The needle arm's pivot has two ball bearings, 10 × 19 × 5 mm, in one housing bore of 19.03 mm. Their outer faces are to stand 19 mm apart. Please design the part that keeps the two outer races at that distance. Inside it turns a sleeve of 12.6 mm, 9 mm long, which separates the inner races; those measure 12.9 mm across and must stay free. The lower race rests on a lip of the housing, and both are bonded in. When the needle pierces a cap, up to 18 N push upward from the lower race to the upper. The place is dry, indoors and never opened in service. Yearly need: 2,000.

Two bearings of 5 mm within 19 mm leave 9 mm, so that is the ring's length. It is the one size that matters: with both ends faced square and true to length, the bearings are neither squeezed nor loose against the sleeve between the inner races.

The load is tiny. 18 N on a section of 81 mm² is 0.2 MPa, so aluminium is ample, and a lathe turns, bores and faces the ring from bar quickly.

The outside is 18.94 mm. That leaves 0.09 mm in the bore, so the ring drops in without guiding or jamming anything. The bore is 16 mm: it clears the inner races by 1.55 mm all round and the turning sleeve by 1.7 mm, and still leaves a wall of about 1.5 mm to bear on the outer races.

The model, in CadQuery:

```python
"""Bearing spacer."""

import cadquery as cq

SKIRT_Z = 155
HUB_TOP = 175

HUB_LIP = SKIRT_Z + 1
SPACER_L = HUB_TOP - HUB_LIP - 10

spacer = cq.Workplane("XY").circle(9.47).circle(16 / 2).extrude(SPACER_L)

result = spacer
```
